This part closes a gearbox's oil space on the motor side and carries the turning input hub. From the ring gear's end face (z = 0, rearward positive): the ring gear is 92 mm across with a 70 mm bore and an O-ring at its mouth; the carrier turns at z = -8 and a clamp at z = 18.5. Six M4 screws pass through at radius 41 mm from 0 degrees, with a 4 mm dowel at 30 degrees. The hub's bearing, 25 x 47 x 12 mm, starts at z = -3.5 and must be free to slide 0.5 mm rearward; its seal is 25 x 42 x 7 mm. Behind sits an adapter with a 52 mm bore, 8 mm deep, and four M5 screws at radius 31 mm from 45 degrees; a 6.6 mm hole in it, at radius 31 mm and 90 degrees, gives access for filling oil. An O-ring in the adapter's front face, in a groove from radius 35.25 to 37.25 mm, seals on this part. The adapter must lie flat. Weight matters; 4,000 a year.

Nearly everything here is round, so the part is turned from a sawn disc, then drilled and tapped. Aluminium 6061 keeps it light.

A spigot of 69.99 mm, 7 mm long, centres it in the ring gear and stops 1 mm short of the carrier. Behind the 7.5 mm plate a boss of 51.96 mm centres the adapter and ends 1 mm before the clamp.

The bearing's seat runs from a circlip groove to a rib at z = 9, which is 12.5 mm for a 12 mm bearing: the float asked for. The seal sits behind the same rib.

The M4 heads are sunk 4.4 mm, so the adapter lies flat. Their 7.5 mm recesses begin at radius 37.25 mm, where the groove of the adapter's O-ring ends, so they must not grow. The M5 holes are blind and end inside the thick spigot, so no oil reaches their threads. Of the threaded holes only the M6 filling hole opens into the oil space, and a screw plug shuts it.

The model, in build123d:

```python
"""Input flange."""

from math import acos, atan2, cos, degrees, hypot, radians, sin, tan
from build123d import *

SLIP = 0.04
SEAT = 0.01
LOCATE = 0.01  # play of the spigot in the ring gear, H6/h5
LEAD = 0.5
SEAM = 0.4
PITCH = {2.5: 0.45, 3: 0.5, 4: 0.7, 5: 0.8, 6: 1, 8: 1.25}
TAP_DRILL = {2.5: 2.05, 3: 2.5, 4: 3.3, 5: 4.2, 6: 5, 8: 6.8}
CLEARANCE = {2.5: 2.9, 3: 3.4, 4: 4.5, 5: 5.5, 6: 6.6}
DRILL_POINT = 140
HUB_BEARING = (25, 47, 12)
INPUT_SEAL = (25, 42, 7)
BORE_CLIP = (49.5, 1.75)
CLIP_PLAY = 0.1
HUB_FLOAT = 0.5  # the hub's bearing slides back in its seat as the housings warm up
RING_BORE = 70
BARREL_D = 92
CASE_SCREW_R = 41
CASE_SCREWS = 6
CASE_HEAD = (7.5, 4.4)
DOWEL_ANGLE = 30
DOWEL_HOLE = 4.1
INPUT_T, INPUT_SPIGOT_L, INPUT_BOSS_D, INPUT_BOSS_L = 7.5, 7, 52, 10
INPUT_BEARING_AT, INPUT_RIB_D = -3.5, 40
FILL_AT, FILL_THREAD_L = (0, 31), 8
HUB_SEAT_D = HUB_BEARING[1] + SEAT  # H7
ADAPTER_SCREW_R = 31
ADAPTER_THREAD_L = 9.5
HUNG = (Align.CENTER, Align.CENTER, Align.MAX)


def C(size=LEAD):
    """A chamfered corner."""
    return "chamfer", size


def polar(radius, angle):
    return radius * cos(radians(angle)), radius * sin(radians(angle))


def swung(corner, angle):
    """A corner turned about the origin."""
    return (*polar(hypot(*corner[:2]), degrees(atan2(corner[1], corner[0])) + angle), *corner[2:])


def around(corners, count, first=0):
    """The corners, repeated evenly round the origin."""
    return [swung(corner, first + k * 360 / count) for k in range(count) for corner in corners]


def bolt_circle(radius, count=4, first=45):
    return around([(radius, 0)], count, first)


def corner_paths(corners):
    """For each corner of a closed outline its points (x, y, r); r is the radius of the arc that ends there, positive to the left."""
    paths = []
    for before, corner, after in zip(corners[-1:] + corners[:-1], corners, corners[1:] + corners[:1]):
        if len(corner) == 2:
            paths.append([(*corner, 0)])
            continue
        here, (kind, size) = Vector(corner[:2]), corner[2]
        back, on = (Vector(before[:2]) - here).normalized(), (Vector(after[:2]) - here).normalized()
        leg = size / tan(acos(back.dot(on)) / 2) if kind == "radius" else size
        turn = (size if on.cross(back).Z > 0 else -size) if kind == "radius" else 0
        start, end = here + back * leg, here + on * leg
        paths.append([(start.X, start.Y, 0), (end.X, end.Y, turn)])
    return paths


def outline(corners):
    """The sketch inside a list of corners."""
    points = [point for path in corner_paths(corners) for point in path]
    with BuildSketch() as sketch:
        with BuildLine():
            for start, end in zip(points[-1:] + points[:-1], points):
                if end[2]:
                    RadiusArc(start[:2], end[:2], -end[2])
                else:
                    Line(start[:2], end[:2])
        make_face()
    return sketch.sketch


def section_corners(outside, inside=None):
    """The corners (radius, z) of a turned piece, from its outer and inner steps (diameter, z)."""
    inside = inside or [(0, outside[0][1]), (0, outside[-1][1])]
    return [(d / 2, *rest) for d, *rest in outside + inside[::-1]]


def half_section(outside, inside=None):
    return Plane.XZ * outline(section_corners(outside, inside))


def clip_groove(d, clip, start):
    """The steps of a circlip groove in the diameter d."""
    end = start + clip[1] + CLIP_PLAY
    return [(d, start), (clip[0], start), (clip[0], end), (d, end)]


def point_length(d):
    return d / 2 / tan(radians(DRILL_POINT / 2))


def drill_depth(thread, length):
    """A blind tapped hole is drilled three pitches past its thread."""
    return length + 3 * PITCH[thread]


def drilled(d, depth):
    """A blind hole with the drill's point, downward from the origin."""
    with BuildPart() as hole:
        revolve(Plane.XZ * outline([(0, 0), (0, -depth - point_length(d)), (d / 2, -depth), (d / 2, 0)]), Axis.Z)
    return hole.part


def tapped(thread, length, centre_d=0):
    """A blind tapped hole, downward from the origin, with a 60 degree centre if it has a size."""
    with BuildPart() as hole:
        add(drilled(TAP_DRILL[thread], drill_depth(thread, length)))
        Cylinder(thread / 2, length, align=HUNG)
        if centre_d:
            Cone(0, centre_d / 2, centre_d / 2 / tan(radians(30)), align=HUNG)
    return hole.part


def from_rear(points, z):
    return [(x, y, z) for x, y in points]


CASE_HOLES = bolt_circle(CASE_SCREW_R, CASE_SCREWS, 0)
DOWEL_AT = polar(CASE_SCREW_R, DOWEL_ANGLE)
ADAPTER_HOLES = bolt_circle(ADAPTER_SCREW_R)
INPUT_L = INPUT_T + INPUT_BOSS_L
INPUT_OUTSIDE = [
    (RING_BORE - LOCATE, -INPUT_SPIGOT_L, C(0.7)), (RING_BORE - LOCATE, 0), (BARREL_D, 0, C(SEAM)), (BARREL_D, INPUT_T, C(SEAM)),
    (INPUT_BOSS_D - SLIP, INPUT_T), (INPUT_BOSS_D - SLIP, INPUT_L, C())]
INPUT_RIB_AT = INPUT_BEARING_AT + HUB_BEARING[2] + HUB_FLOAT
INPUT_INSIDE = [
    (HUB_SEAT_D, -INPUT_SPIGOT_L, C()), *clip_groove(HUB_SEAT_D, BORE_CLIP, INPUT_BEARING_AT - BORE_CLIP[1] - CLIP_PLAY),
    (HUB_SEAT_D, INPUT_RIB_AT), (INPUT_RIB_D, INPUT_RIB_AT),
    (INPUT_RIB_D, INPUT_L - INPUT_SEAL[2]), (INPUT_SEAL[1], INPUT_L - INPUT_SEAL[2]), (INPUT_SEAL[1], INPUT_L, C())]

with BuildPart() as flange:
    revolve(half_section(INPUT_OUTSIDE, INPUT_INSIDE), Axis.Z)
    with Locations(from_rear(CASE_HOLES, INPUT_T)):
        CounterBoreHole(CLEARANCE[4] / 2, CASE_HEAD[0] / 2, CASE_HEAD[1])
    with Locations(from_rear(ADAPTER_HOLES, INPUT_T)):
        add(tapped(5, ADAPTER_THREAD_L), mode=Mode.SUBTRACT)
    with Locations(DOWEL_AT):
        Hole(DOWEL_HOLE / 2)
    with Locations((*FILL_AT, INPUT_T)):
        CounterBoreHole(TAP_DRILL[6] / 2, 6 / 2, FILL_THREAD_L)

result = flange.part
```
